- Makes a thin metal pull handle comfortable for two fingers pulling 100 N.
- The handle is a U of strip 1.5 mm thick, leg middles 36.9 apart, inside bend radius 2. Its bar and the lowest 5 mm of each leg, measured from the bar's middle, are 4.6 wide; above that the legs are 6 wide.
- Datum: the handle's pivot. The bar's middle hangs 17.8 below it; the limit of the module's underside is 20 below.
- The module's face is 4.7 behind the pivot, with fan screw heads 1.5 high on which the hanging handle comes to rest.
- A mains inlet's flange begins 2.45 outside one leg's middle.
- Must not slip off or turn on the bar.
- Indoors, bare hands; 20,000 yearly.

TPE, moulded straight over the metal, needs no glue or assembly and lands softly on the screw heads.

It follows the bar round both corners and 5 mm up each leg, ending where the strip widens. Wrapped round the bends like that, it can neither slide nor turn.

The section is 4 × 6.4, so the rubber is 1.25 thick on the strip's faces and 0.9 on its edges. Each size is set by a neighbour. Half of 4 below the bar's middle reaches 19.8, inside the 20 limit, and half of 4 beside the leg leaves 0.45 to the inlet's flange. Half of 6.4 behind the pivot axis brings the back to 1.5 from the face, exactly on the screw heads.

Outer edges are rounded 1.2 for the fingers. Over the 32.9 between the legs, 100 N spreads to about 0.5 MPa.

The part in CadQuery (millimetres):

```python
"""Grip. Moulded over the handle's bar."""

import cadquery as cq

R = 0.8  # inside radius of the bends of the front panel's ears, which carry the handle
EAR_ROOT = 18.4
HANDLE_T, HANDLE_CORE, HANDLE_DROP, HANDLE_R = 1.5, 4.6, 17.8, 2
HANDLE_HALF = EAR_ROOT - R + 0.1 + HANDLE_T / 2
GRIP_W = 6.4
GRIP_T = 4
GRIP_RISE = 5


def folded(width, t, r):
    """A U-shaped strip along the handle's middle line, bent at each corner."""
    outside = (
        cq.Workplane("XY", origin=(0, 0, -HANDLE_DROP - t / 2))
        .box(2 * HANDLE_HALF + t, width, GRIP_RISE + t / 2, centered=(True, True, False))
        .edges("|Y and <Z")
        .fillet(r + t)
    )
    inside = (
        cq.Workplane("XY", origin=(0, 0, -HANDLE_DROP + t / 2))
        .box(2 * HANDLE_HALF - t, width, GRIP_RISE - t / 2, centered=(True, True, False))
        .edges("|Y and <Z")
        .fillet(r)
    )
    return outside.cut(inside)


grip = folded(GRIP_W, GRIP_T, HANDLE_R - (GRIP_T - HANDLE_T) / 2)
grip = grip.faces("|Y").edges("not >Z").fillet(1.2)
grip = grip.cut(folded(HANDLE_CORE, HANDLE_T, HANDLE_R))

result = grip
```
